- Job: line the hollow centre of a robot's base joint, so that the cables rise through it without touching turning parts or grease.
- Datum: the tube's lower end, which stands on an iron floor with a 90 mm hole.
- Fixed neighbour: a steel bore of 100 mm, from 1 to 83 mm up, holds the tube.
- Turning neighbours: gears with a bore of 108 mm above that, and a lip seal for a 100 mm shaft from 254 to 266 mm.
- On top sits a cable entry that grips a 100 mm outside over 12 mm. It must stay clear of the seal.
- Inside: a bundle of 17 leads, 80 mm across, that twists by up to 165° each way.
- Load: only the seal's drag and the rubbing leads. Grease outside, dust above.
- 200 a year.

Nothing loads this tube much, so plain S235 tube is enough, turned outside and at its ends. The seal and the cable entry both want 100 mm. I turn the outside to 99.96 mm, which slides into the steel bore and leaves a thin gap for adhesive. Turning marks would wear the seal's lip and carry grease past it, so from 250 to 270 mm up the outside is plunge-ground to Ra 0.2 to 0.8.

The bore is 90 mm. It lines up with the hole in the floor, leaves 5 mm round the bundle, and gives a wall of 5 mm. Outside, the turning gears clear the tube by 4 mm.

The length is 285 mm: the seal ends at 266 mm, the entry covers the top 12 mm, and 7 mm stay free between them.

All four end edges have 1.5 mm chamfers. Outside they lead the tube through the seal's lip and into its bore; inside they keep a sharp edge off the twisting leads.

The part in build123d (millimetres):

```python
"""Guide tube."""

import math
from build123d import *

SLIP = 0.04


def rounded(points):
    """Arcs (start, middle, end, radius) at the corners (x, y) or (x, y, radius) of a polygon; a sharp corner has radius 0, a hollow one a negative radius."""
    arcs = []
    for before, corner, after in zip(points[-1:] + points, points, points[1:] + points[:1]):
        at, r = Vector(corner[:2]), corner[2] if len(corner) > 2 else 0
        back, on = (Vector(before[:2]) - at).normalized(), (Vector(after[:2]) - at).normalized()
        half = math.radians(back.get_angle(on)) / 2
        spots = [at + back * r / math.tan(half), at + (back + on).normalized() * (r / math.sin(half) - r), at + on * r / math.tan(half)] if r else [at] * 3
        arcs.append((*[(p.X, p.Y) for p in spots], r if on.cross(back).Z > 0 else -r))
    return arcs


def edges_of(arcs):
    """Such arcs and the straights between them, in their order."""
    edges = []
    for (start, middle, end, r), following in zip(arcs, arcs[1:] + arcs[:1]):
        if r:
            edges.append(Edge.make_three_point_arc(start, middle, end))
        if math.dist(end, following[0]) > 1e-4:
            edges.append(Edge.make_line(end, following[0]))
    return edges


def sketch(arcs, plane=Plane.XY):
    return plane.location * Face(Wire(edges_of(arcs)))


def broken(outline, size=0.5):
    """A half-section (r, z), anticlockwise, with its outer corners chamfered."""
    points = []
    for before, corner, after in zip(outline[-1:] + outline, outline, outline[1:] + outline[:1]):
        back, on = (Vector(before) - Vector(corner)).normalized(), (Vector(after) - Vector(corner)).normalized()
        outer = corner[0] > 0 and on.cross(back).Z > 0.99
        points += [(corner[0] + way.X * size, corner[1] + way.Y * size) for way in (back, on)] if outer else [corner]
    return points


def tube(bore, outside, start, end):
    return [(bore / 2, start), (outside / 2, start), (outside / 2, end), (bore / 2, end)]


GUIDE_D, GUIDE_BORE, GUIDE_L = 100, 90, 285
GUIDE_TUBE = broken(tube(GUIDE_BORE, GUIDE_D - SLIP, 0, GUIDE_L), 1.5)
outline = GUIDE_TUBE
plane = Plane.XY

with BuildPart() as piece:
    revolve(sketch(rounded(outline), Plane.XZ), Axis.Z)

result = plane.location * piece.part
```
